Design the housing of a small electric rod actuator, 5,000 a year, at most 32 mm wide; its front face bolts to a bracket by four M4 screws on a 21 mm square, 7 mm deep, and it passes 128 N either way and sheds 3.4 W in dry air. Measured back from that face on one axis, it holds a clamping ring (24 mm pilot to 2.5 mm, M22 x 0.75 thread to 9 mm), 19 mm bearings from 15 to 25 mm, a bonded 24 mm stator from 30 to 50 mm with 22.6 mm ends 3.2 mm beyond, and a 24.6 mm bearing holder from 58 mm, with a cover flush at 73.5 mm. Through the top come a 1.5 mm key pin at 48.5 mm, a 7.1 mm wide plug at 55.7 mm, two M2 screws 4.5 mm apart at 60.8 mm and, from the rear to 64 mm, an 11.5 mm wide board tab with its socket; four M2 box screws stand on 21.5 x 16 mm about 58.5 mm.

Everything sits on one axis inside a constant outline, so I extrude the profile in 6063-T6, saw it and bore it from both ends. Aluminium also carries the stator's heat to the bracket. The section is 28 mm square, with a channel 0.5 mm deep down each face; 1.5 mm of wall remains over the stator.

The bores step down from each end to a 1.5 mm web with a 17 mm hole, which stops the bearings. Its shear is 128 / (pi x 19 x 1.5) = 1.4 MPa. A short cone from 24.6 to 24 mm leads the stator into its seat and then stops the holder.

The M4 holes lie in the solid corners, tapped 8 mm deep. On top, an 8 x 5.4 mm window passes the plug, and a 12 mm slot open to the rear lets the board slide in. The box's M2 holes are blind, 3.5 mm deep, so they stop short of the bores.

The part in CadQuery (millimetres):

```python
"""Body. Its front face is at z = 0, z runs to the rear, and its top looks to +y."""

import math
import cadquery as cq

BODY_W, BODY_LEN, BODY_R = 28, 73.5, 3
CHANNEL_W, CHANNEL_FLOOR_W, CHANNEL_DEPTH = 11.2, 9.8, 0.5
MOUNT_PITCH, MOUNT_THREAD = 21, 4  # mounting face: 4 x M4 on a square, round the 24 mm bore for the clamping ring's pilot
MOUNT_DEPTH, MOUNT_DRILL_DEPTH = 8, 10
MOUNT_SINK = 4.2
TAP_DRILL = {2: 1.6, 2.5: 2.05, 4: 3.3, 8: 7.25}
LEAD_IN = 0.3
PIN_D = 1.5
BOSS_D = 24
BOSS_EDGE = 0.4
PILOT_SEAT_X = 3
RING_THREAD = 22
RING_RELIEF_W = 1.5
THRUST_D = 19
THRUST_W = 5
THRUST_X = 15
THRUST_END_X = THRUST_X + 2 * THRUST_W
REAR_W = 4
REAR_X = 58
WAVE_H = 0.6
STATOR_D = 24
STACK_X = 30
SHEET_T = 0.5
SHEETS = 40
STACK_LEN = SHEETS * SHEET_T
KEY_PIN_X = 48.5
INSULATOR_H = 3.2
PHASE_X = STACK_X + STACK_LEN + INSULATOR_H
PHASE_T = 0.8
MOTOR_SOCKET = (6.5, 4.4, 3.3)
HOLDER_D = 24.6
LIP_T = 1
CONE_LEN = 0.5  # the body's cone leads the stator into its seat; the holder's nose then stops on it
HOLDER_SEAT = REAR_W + WAVE_H
HOLDER_H = HOLDER_SEAT + LIP_T
HOLDER_SCREW_PITCH, HOLDER_SCREW_X = 4.5, REAR_X + HOLDER_H / 2
SMALL_THREAD = 2
SMALL_CLEAR = 2.4
TAB_W = 11.5
WEB_BORE, WEB_T, END_TURN_BORE = 17, 1.5, 23
BODY_RELIEF_D, BODY_RELIEF_X = 22.4, 11
WINDOW_LEN, WINDOW_W, WINDOW_R, WINDOW_DEPTH = 5.4, 8, 2, 3.5  # for the motor's plug
TAB_SLOT_X, TAB_SLOT_W = REAR_X + HOLDER_H, TAB_W + 0.5  # open to the rear, where the encoder board slides in
MOTOR_PLUG_X = PHASE_X + PHASE_T + MOTOR_SOCKET[2] / 2
BOX_X = 58.5
BOX_SCREW_PITCH = (21.5, 16)
BOX_TAP_DEPTH, BOX_DRILL_DEPTH = 2.9, 3.5  # blind, short of the body's bores


def turned(points):
    """The solid that an outline of corners (diameter, z) makes, turned about z."""
    outline = cq.Workplane("XZ").polyline([(d / 2, z) for d, z in points]).close()
    return outline.revolve(360, (0, 0, 0), (0, 1, 0))


def drill_point(d):
    return d / 2 / math.tan(math.radians(59))


def blind_hole(d, depth, tap, tap_depth, sink=None):
    """A drilled and tapped hole with its point; its mouth is at z = 0 and it runs to -z."""
    mouth = [(sink, 0), (tap, (tap - sink) / 2)] if sink else [(tap, 0)]
    return turned([(0, 0), *mouth, (tap, -tap_depth), (d, -tap_depth), (d, -depth), (0, -depth - drill_point(d))]).val()


BODY_FRONT_BORE = [
    (BOSS_D + 2 * BOSS_EDGE, 0), (BOSS_D, BOSS_EDGE), (BOSS_D, PILOT_SEAT_X), (RING_THREAD, PILOT_SEAT_X),
    (RING_THREAD, BODY_RELIEF_X - RING_RELIEF_W), (BODY_RELIEF_D, BODY_RELIEF_X - RING_RELIEF_W),
    (BODY_RELIEF_D, BODY_RELIEF_X), (THRUST_D + 2 * 0.5, BODY_RELIEF_X), (THRUST_D, BODY_RELIEF_X + 0.5),
    (THRUST_D, THRUST_END_X), (WEB_BORE, THRUST_END_X)]
BODY_REAR_BORE = [
    (WEB_BORE, THRUST_END_X + WEB_T), (END_TURN_BORE, THRUST_END_X + WEB_T), (END_TURN_BORE, STACK_X),
    (STATOR_D, STACK_X), (STATOR_D, REAR_X), (HOLDER_D, REAR_X + CONE_LEN),
    (HOLDER_D, BODY_LEN - LEAD_IN), (HOLDER_D + 2 * LEAD_IN, BODY_LEN)]

body = (
    cq.Workplane("XY")
    .rect(BODY_W, BODY_W)
    .extrude(BODY_LEN)
    .edges("|Z")
    .fillet(BODY_R)
)

# The channel in each side
channel = (
    cq.Workplane("XY", origin=(0, BODY_W / 2, 0))
    .polyline([
        (CHANNEL_W / 2, 0), (-CHANNEL_W / 2, 0),
        (-CHANNEL_FLOOR_W / 2, -CHANNEL_DEPTH), (CHANNEL_FLOOR_W / 2, -CHANNEL_DEPTH)])
    .close()
    .extrude(BODY_LEN)
)
for k in range(4):
    body = body.cut(channel.rotate((0, 0, 0), (0, 0, 1), 90 * k))

body = body.cut(turned([(0, 0), *BODY_FRONT_BORE, *BODY_REAR_BORE, (0, BODY_LEN)]))

mount_hole = blind_hole(TAP_DRILL[MOUNT_THREAD], MOUNT_DRILL_DEPTH, MOUNT_THREAD, MOUNT_DEPTH, MOUNT_SINK)
body = body.cut(
    cq.Workplane("YX")
    .rarray(MOUNT_PITCH, MOUNT_PITCH, 2, 2)
    .eachpoint(lambda loc: mount_hole.moved(loc), True)
)

# Under the cable box: the ways to both sockets, and holes for the key pin, the holder's screws and the box's
top = cq.Workplane("XZ", origin=(0, BODY_W / 2, 0))
window = (
    top.center(0, MOTOR_PLUG_X)
    .rect(WINDOW_W, WINDOW_LEN)
    .extrude(WINDOW_DEPTH)
    .edges("|Y")
    .fillet(WINDOW_R)
)
tab_slot_len = BODY_LEN - TAB_SLOT_X + WINDOW_R
tab_slot = (
    cq.Workplane("XZ", origin=(0, BODY_W / 2, TAB_SLOT_X + tab_slot_len / 2))
    .rect(TAB_SLOT_W, tab_slot_len)
    .extrude(WINDOW_DEPTH)
    .edges("|Y")
    .fillet(WINDOW_R)
)
key_pin_hole = (
    cq.Workplane("XZ", origin=(0, BODY_W / 2, KEY_PIN_X))
    .circle(PIN_D / 2)
    .extrude(WINDOW_DEPTH)
)
holder_screw_holes = (
    cq.Workplane("XZ", origin=(0, BODY_W / 2, HOLDER_SCREW_X))
    .pushPoints([(-HOLDER_SCREW_PITCH / 2, 0), (HOLDER_SCREW_PITCH / 2, 0)])
    .circle(SMALL_CLEAR / 2)
    .extrude(WINDOW_DEPTH)
)
body = body.cut(window).cut(tab_slot).cut(key_pin_hole).cut(holder_screw_holes)

box_hole = blind_hole(TAP_DRILL[SMALL_THREAD], BOX_DRILL_DEPTH, SMALL_THREAD, BOX_TAP_DEPTH)
body = body.cut(
    cq.Workplane("ZX", origin=(0, BODY_W / 2, BOX_X))
    .rarray(*BOX_SCREW_PITCH, 2, 2)
    .eachpoint(lambda loc: box_hole.moved(loc), True)
)

result = body
```
